Background: a camera-carrying multirotor needs a propeller that turns anticlockwise seen from above and lifts upward.

Requirements:
- Swept diameter under 220 mm, to clear the camera and the arm, whose edge stands 110 mm from the lower motors' axes.
- About 0.84 kgf at 11,200 rpm on 0.14 N m, and bursts to 18,000 rpm.
- It fits a 5 mm shaft and is clamped with 2.5 kN between a flat seat 13 mm across and a washer 13.6 mm across. Half the motors hang upside down, so either face may meet the seat.
- The shaft leaves 7.5 mm for the hub's height.
- The motor's bell, 33.5 mm across, turns with the propeller and stands 1.6 mm back from the seat.
- Outdoor use, with knocks from grass and grit.
- 600 a year, all alike in balance and pitch.

Six hundred twisted blade sets a year that must match each other call for a mould. PA6 with 30% glass gives stiff blades that still take knocks.

Three blades reach 101.5 mm, inside the 220 mm allowed. They stand at about 32° at a radius of 31 mm and about 10° at the tip, because the tip moves faster through the same air. Near the hub they stand flatter, and clear the motor's bell by about 0.4 mm. They thin from just over 3 mm where they leave the hub to 1 mm at the tip, and the edges keep a 0.6 mm land that the plastic can fill. At 18,000 rpm a blade of constant section would pull 25 MPa at its root. The taper lowers that. Bending from thrust comes on top, so a spin test must prove the root.

The hub is 18 mm across and 7.5 mm high, with draft from its middle to both faces. Three arc-shaped recesses in each face keep the walls even against sinks and stop inside the 13 mm seat. They are 2.75 mm deep, and glass-filled nylon would grip straight cores, so their walls have 1° of draft, which narrows each recess by 0.1 mm at its floor. The bore is reamed to 5.02 mm after moulding so that the propeller runs true.

CAD program (build123d, mm):

```python
"""Propeller CCW."""

from functools import cache
from build123d import *

BLADE = [(6.5, (5, 2), (-5.3, -2.2), 3.6), (12, (6.5, 3.2), (-6.5, -2.9), 3.2), (17, (8.8, 4.8), (-8, -4), 2.9), (23, (10.8, 6.3), (-9.2, -5.7), 2.6),
         (31, (11.6, 6.9), (-9.8, -6.5), 2.4), (45, (11.7, 5.1), (-9.6, -5.4), 2.1), (60, (11.2, 2.5), (-8.4, -4.2), 1.8), (75, (9.4, 0.7), (-6.8, -3.5), 1.5),
         (88, (7.4, -0.6), (-5.1, -3.2), 1.3), (96, (6, -1.3), (-4.1, -3.1), 1.2), (100, (4.4, -1.7), (-3.5, -3.1), 1.1), (101.5, (2.4, -2.1), (-3, -3), 1.0)]
BLADES, EDGE_LAND, CAMBER = 3, 0.6, 0.055
HUB_D, HUB_H, HUB_BORE = 18, 7.5, 5.02  # reamed for an M5 shaft


def rounded(corners):
    """A flat outline through corners (x, y) or (x, y, radius)."""
    with BuildSketch() as outline:
        with BuildLine():
            FilletPolyline([c[:2] for c in corners], radius=[c[2] if len(c) == 3 else 0 for c in corners], close=True)
        make_face()
    return outline.sketch


def arc_slot(centre, radius, start, sweep, width):
    with BuildLine() as path:
        CenterArc(centre, radius, start, sweep)
    with BuildSketch() as slot:
        SlotArc(path.edges()[0], width)
    return slot.sketch


def section(corners):
    """The half section (radius, height) of a round piece."""
    return Plane.XZ * rounded(corners)


def blade_curve(radius, leading, trailing, thick, face):
    """The control points of a blade's back (face = 1), mean line (0) or belly (-1), from the leading edge."""
    chord, drop, swell = leading[0] - trailing[0], leading[1] - trailing[1], (thick - EDGE_LAND) / 2
    return [(radius, leading[0] - chord * u, leading[1] - drop * u + CAMBER * chord * arch + face * (EDGE_LAND / 2 + swell * full))
            for u, arch, full in ((0, 0, 0), (0.12, 1, 1.7), (0.55, 1.2, 0.9), (1, 0, 0))]


@cache
def make_propeller_ccw():
    with BuildPart() as blade:
        faces = []
        for station in BLADE:
            back, belly = blade_curve(*station, 1), blade_curve(*station, -1)
            faces.append(Face(Wire([Edge.make_bezier(*back), Edge.make_line(back[-1], belly[-1]), Edge.make_bezier(*belly[::-1]), Edge.make_line(belly[0], back[0])])))
        loft(faces)
    half, draft = HUB_H / 2, 0.07
    with BuildPart() as recess:  # narrower at its floor, for 1 degree of draft
        loft([Pos(0, 0, z) * arc_slot((0, 0), 5.3, -38, 76, width) for z, width in ((1, 1.9), (half, 2))])
    with BuildPart() as propeller:
        revolve(Rot(Z=180 / BLADES) * section([(HUB_BORE / 2, -half), (HUB_D / 2 - draft, -half), (HUB_D / 2, 0), (HUB_D / 2 - draft, half), (HUB_BORE / 2, half)]), Axis.Z)
        with PolarLocations(0, BLADES):
            add(blade.part)
        with PolarLocations(0, BLADES):  # cored from both faces
            for turn in (Rot(), Rot(X=180)):
                add(turn * recess.part, mode=Mode.SUBTRACT)
    return propeller.part


result = make_propeller_ccw()
```
